A cocked parachute spring pulls a 6 mm stainless rod upward with 121 N, and a flat catch under a nylon base must hold it and let go on command, even if its grease has dried. From the rod's axis, the pivot is a 4 mm shoulder screw, 2.5 mm long, 15 mm ahead; a servo shaft 39 mm behind carries a 4 mm pin at 6 mm radius, which starts on the left, 15 degrees towards the rear, and turns 150 degrees round the rear. The servo is good for 0.3 N m. The rod's neck is 3.8 mm across, and its lower shoulder sits 2 mm below the base; a 4 mm safety pin can stand 2.8 mm right and 23.5 mm behind. We need 40 a year, for damp conditions.

The catch is a lever, laser-cut from 2 mm phosphor bronze, which fills the gap between shoulder and base, does not rust and does not gall on stainless steel. Tumbling smooths the notch.

Dry, at a friction of 0.45, the rod and the base each drag with 54 N. The servo's pin works about 3.7 times further from the pivot than the rod, so it pushes with 29 N, or 0.17 N m at 6 mm.

The crank swings the lever 12 degrees, which moves the notch by 3.1 mm. The notch is open on the left and holds only half the shoulder, so the metal nearest the rod is then the notch's front corner. It ends 2.65 mm to the right of the rod's axis and 2.43 mm ahead, which is √(2.65² + 2.43²) = 3.6 mm away, and clears the rod's 3 mm radius by 0.6 mm. The play in its 4.2 mm bores lets the lever lag by 0.1 mm, and friction drags the rod 0.25 mm after it in the base's 6.5 mm bore; even if both went straight towards the corner, about 0.25 mm would stay clear. The half ring is about 7 mm², 17 MPa. A bow on the right carries the lever round the notch with 6.9 mm of metal.

A 4.2 mm slot lets the pin's distance change. The 9 mm wide arm passes 0.3 mm from the safety pin, so the pin blocks it at once.

The part in build123d (millimetres):

```python
"""Latch. A lever of 3.7 to 1, whose notch holds the piston rod's neck at the origin; the crank pin swings it to +x. Notch and pins take PTFE grease."""

import math
from build123d import *

CRANK_Y = -39
CRANK_R = 6
CRANK_START = 15
CRANK_PIN = (-CRANK_R * math.cos(math.radians(CRANK_START)), -CRANK_R * math.sin(math.radians(CRANK_START)))
LATCH_PIVOT, LATCH_W, LATCH_T, LATCH_NOTCH, LATCH_GAP, LATCH_BOW = 15, 9, 2, 4.3, 4, ((0, 14), (9, 5), (9, -5), (0, -17))
LATCH_BORE = 4.2
LATCH_ARM = (CRANK_PIN[0], CRANK_Y + CRANK_PIN[1] - LATCH_PIVOT)  # from the pivot to the crank pin
LATCH_REST = math.degrees(math.atan(LATCH_ARM[0] / LATCH_ARM[1]))

near, far = math.hypot(*LATCH_ARM) - 0.5, LATCH_PIVOT - CRANK_Y + CRANK_R + 0.5
with BuildPart() as piece:
    with BuildSketch():
        Polygon(*LATCH_BOW, align=None)
        with Locations(Pos(0, LATCH_PIVOT) * Rot(0, 0, -90 - LATCH_REST)):
            SlotCenterPoint((far / 2, 0), (far, 0), LATCH_W)
            SlotCenterPoint(((near + far) / 2, 0), (far, 0), LATCH_BORE, mode=Mode.SUBTRACT)
            Circle(LATCH_BORE / 2, mode=Mode.SUBTRACT)
        Polygon((0, -LATCH_GAP), (0, LATCH_GAP), (-LATCH_W, LATCH_GAP + LATCH_W), (-LATCH_W, -LATCH_GAP - LATCH_W), align=None, mode=Mode.SUBTRACT)
        Circle(LATCH_NOTCH / 2, mode=Mode.SUBTRACT)
    extrude(amount=LATCH_T)

result = piece.part
```
